A diagonal strut stiffens one bay of a crane runway between two columns 6,000 mm apart, rising 6,300 mm from one column's axis to the other's. Measured along the strut from each column's axis, its end fittings are bolted on at 350 and 430 mm and present a flat face to the strut at 550 mm; the strut carries 50 kN in tension or compression, indoors, and needs a factor of 2.5 against buckling. Stock comes in 6 m lengths, so each strut is made of two equal pieces, and eight pieces are needed a year.

The axis is √(6,000² + 6,300²) = 8,700 mm long. Less 550 mm at each end, the tube is 7,600 mm, so each piece is 3,800 mm and the two are butt-welded.

Buckling sets the section. Between the middles of the bolt pairs the strut is 7,920 mm long. A 120 × 120 × 5 square tube, with I about 4.85×10⁶ mm⁴, buckles at π²EI/L² = 160 kN, a factor of 3.2. A 100 × 100 × 5 tube would reach only about 89 kN, a factor of 1.8. A square section is equally stiff both ways, which suits a strut without side support.

S355 structural tube is sawn square to length. It needs no holes, since the end fittings carry the bolts.

CAD program (OpenSCAD, mm):

```openscad
// Brace. Two lengths are butt-welded.

$fn = 96;

BRACE = [120, 120, 5];
BRACE_L = 7600;

eps = 0.01;

module rounded_rectangle(w, h, r) {
    offset(r = r)
        square([w - 2 * r, h - 2 * r], center = true);
}

module tube(section, length) {
    w = section[0];
    h = section[1];
    wall = section[2];

    linear_extrude(height = length)
        difference() {
            rounded_rectangle(w, h, 2 * wall);
            rounded_rectangle(w - 2 * wall, h - 2 * wall, wall);
        }
}

tube(BRACE, BRACE_L / 2);
```
